Two gear trains in a robot's forearm and wrist use the same intermediate shaft, 800 a year in all. Measured from one end, it runs in cylindrical roller bearings of 20 mm bore and 14 mm width, at 0 to 14 and 76 to 90 mm. It is driven by a 105-tooth wheel whose hub, 28 mm bore, sits from 56 to 76 mm. It drives a module 3 wheel with its teeth from 19 to 55 mm: 78 teeth at 136.5 mm centres in one train, 68 teeth at 121.5 mm in the other, both with a profile shift of −0.4. Peak torque is 344 N m, in both directions, in oil. A 6 mm hexagon rod must pass lengthwise through the shaft without touching it; the rod's axis is 0.2 mm off the shaft's.

The centres fix the pinion: 2 x 136.5 / 3 − 78 = 13 teeth, and the other train gives the same. So few teeth would be undercut, so they get a shift of +0.4, which also matches the wheels.

At 344 N m the teeth carry 344 / 0.0195 = 17.6 kN. A separate pinion would have little metal over a key, so I cut the teeth on the shaft itself, from 18 to 56 mm, 1 mm past the wheel on each side. 16MnCr5 is turned, hobbed, case-hardened and ground: hard flanks on a tough core.

The wheel's seat is 28.05 mm for a shrink fit, with an 8 mm key as a safeguard. Where the key seat leaves 24 mm, the torque makes about 130 MPa in shear. The forces on pinion and wheel also bend the shaft there, with about 235 N m, which makes 175 MPa. Together that is equal to about 285 MPa in tension, roughly half of the 590 MPa at which the core yields.

The hexagon is 6.9 mm over its corners. With the offset it needs 7.3 mm, so an 8.5 mm hole, drilled right through, clears it and costs the shaft almost no strength.

The part in CadQuery (millimetres):

```python
"""Layshaft."""

import math
import cadquery as cq

K5 = 0.01
SHRINK = 0.05
BEARING_BORE, BEARING_WIDTH = 20, 14  # NJ204
KEY_WIDTH, KEY_HEIGHT, KEY_LENGTH, KEY_SUNK = 8, 7, 18, 4  # DIN 6885
WHEEL_Z0, WHEEL_Z1 = 57, 75
MODULE, TEETH, SHIFT, THINNED = 3, 13, 0.4, 0.01
PINION_Z0, PINION_Z1 = 18, 56
COLLAR = 26
LAY_SEAT = 28
LAY_SHOULDER = WHEEL_Z1 + 1
LAY_LENGTH = LAY_SHOULDER + BEARING_WIDTH
ROD_WAY = 8.5
LEAD = 0.5  # lead-in chamfer


def polar(radius, angle):
    return radius * math.cos(math.radians(angle)), radius * math.sin(math.radians(angle))


def half_tooth(module, teeth, shift, radius, backlash):
    """Half the angle that a 20 degree involute tooth takes up at a radius."""
    angle, pitch = math.radians(20), module * teeth / 2
    there = math.acos(min(pitch * math.cos(angle) / radius, 1))
    thick = module * (math.pi / 2 + 2 * shift * math.tan(angle)) - backlash
    return math.degrees(thick / 2 / pitch + math.tan(angle) - angle - math.tan(there) + there)


def toothed(plane):
    """The outline of a spur gear, with a tooth on +X."""
    outer = MODULE * (TEETH / 2 + 1 + SHIFT)
    root = outer - 2.25 * MODULE
    start = MODULE * TEETH / 2 * math.cos(math.radians(20))
    radii = [start + (outer - start) * (k / 4) ** 1.5 for k in range(5)]
    flank = [(r, half_tooth(MODULE, TEETH, SHIFT, r, THINNED)) for r in radii]
    step, foot, land = 360 / TEETH, flank[0][1], flank[-1][1]

    wire = plane.moveTo(*polar(root, -foot))
    for k in range(TEETH):
        a = k * step
        wire = (
            wire.lineTo(*polar(start, a - foot))
            .spline([polar(r, a - half) for r, half in flank[1:]], includeCurrent=True)
            .threePointArc(polar(outer, a), polar(outer, a + land))
            .spline([polar(r, a + half) for r, half in flank[-2::-1]], includeCurrent=True)
            .lineTo(*polar(root, a + foot))
            .threePointArc(polar(root, a + step / 2), polar(root, a + step - foot))
        )
    return wire.close()


journal = (BEARING_BORE + K5) / 2
collar = COLLAR / 2
seat = (LAY_SEAT + SHRINK) / 2

# (radius, height) along the steps of the shaft
shaft = (
    cq.Workplane("XZ")
    .polyline([
        (0, 0),
        (journal - LEAD, 0),
        (journal, LEAD),
        (journal, BEARING_WIDTH),
        (collar - LEAD, BEARING_WIDTH),
        (collar, BEARING_WIDTH + LEAD),
        (collar, PINION_Z0),
        (seat, PINION_Z0),
        (seat, LAY_SHOULDER - LEAD),
        (seat - LEAD, LAY_SHOULDER),
        (journal, LAY_SHOULDER),
        (journal, LAY_LENGTH - LEAD),
        (journal - LEAD, LAY_LENGTH),
        (0, LAY_LENGTH),
    ])
    .close()
    .revolve(360, (0, 0, 0), (0, 1, 0))
)

pinion = toothed(cq.Workplane("XY", origin=(0, 0, PINION_Z0))).extrude(PINION_Z1 - PINION_Z0)

# The floor of the key's seat in the shaft
key_seat = cq.Plane(
    origin=(LAY_SEAT / 2 - KEY_SUNK, 0, (WHEEL_Z0 + WHEEL_Z1) / 2),
    xDir=(0, 0, 1),
    normal=(1, 0, 0),
)
key = cq.Workplane(key_seat).slot2D(KEY_LENGTH, KEY_WIDTH).extrude(KEY_HEIGHT)

rod_way = cq.Workplane("XY", origin=(0, 0, -1)).circle(ROD_WAY / 2).extrude(LAY_LENGTH + 2)

result = shaft.union(pinion).cut(key).cut(rod_way)
```
